This door closes a 400 x 300 mm opening, corners 6 mm, in the 2 mm front of a control cabinet that rides on a welding gantry among grinding dust. Take the opening's centre as datum. A foam seal 10 wide lies round the opening and is pressed to a 3 mm gap. Two steel weld-on hinges sit on the right, 100 above and below centre. A quarter-turn latch for a 22 mm hole has a cam that reaches 87 mm from its spindle and bears on the front's inside with a nose that lies 75 to 83 mm from the spindle; it must grip at least 10 mm behind the opening's upper edge and pass through the opening when turned aside. A switch's rim begins 248 mm left of centre. One door goes on each machine, 40 a year.

The door must cover the opening, press on the seal and carry a latch. A flat sheet of 2 mm DC01, laser-cut, does it: the hinges weld straight to its edge, and it needs no bending.

It laps the opening by 15 mm all round. That takes the 10 mm seal, 2 mm inside it and 3 mm outside, so the foam can't be peeled off by a passing hand. The size is then 430 x 330, and the left edge stays 33 mm from the switch.

The latch hole is 22.5 mm, placed 80 above centre. At 75 the cam would reach 162, but the nose that grips would end at 158, which is only 8 mm behind the opening's edge at 150 and misses the 10 mm by 2. At 80 the nose ends at 163, 13 mm behind the edge, and the 3 mm to spare cover the latch's play in its hole and hinges welded a little low. Across, it is 5 mm off centre, so the cam stays well inside the opening when turned to either side. The price is that the whole left edge, 220 mm from the latch, is pressed on its seal only by the sheet's own stiffness, and the lower left corner least of all. The corners are rounded to 4 mm.

CAD program (CadQuery, mm):

```python
"""Cabinet door."""

import cadquery as cq

SKIN_T = 2
BUTTON_HOLE = 22.5
DOOR_SIZE = (430, 330)
DOOR_HANDLE = (5, 80)

t = SKIN_T
radius = 4

result = (
    cq.Workplane("XY")
    .rect(*DOOR_SIZE)
    .extrude(t)
    .edges("|Z")
    .fillet(radius)
    .faces(">Z")
    .workplane(origin=(0, 0, t))
    .pushPoints([DOOR_HANDLE])
    .hole(BUTTON_HOLE)
)
```
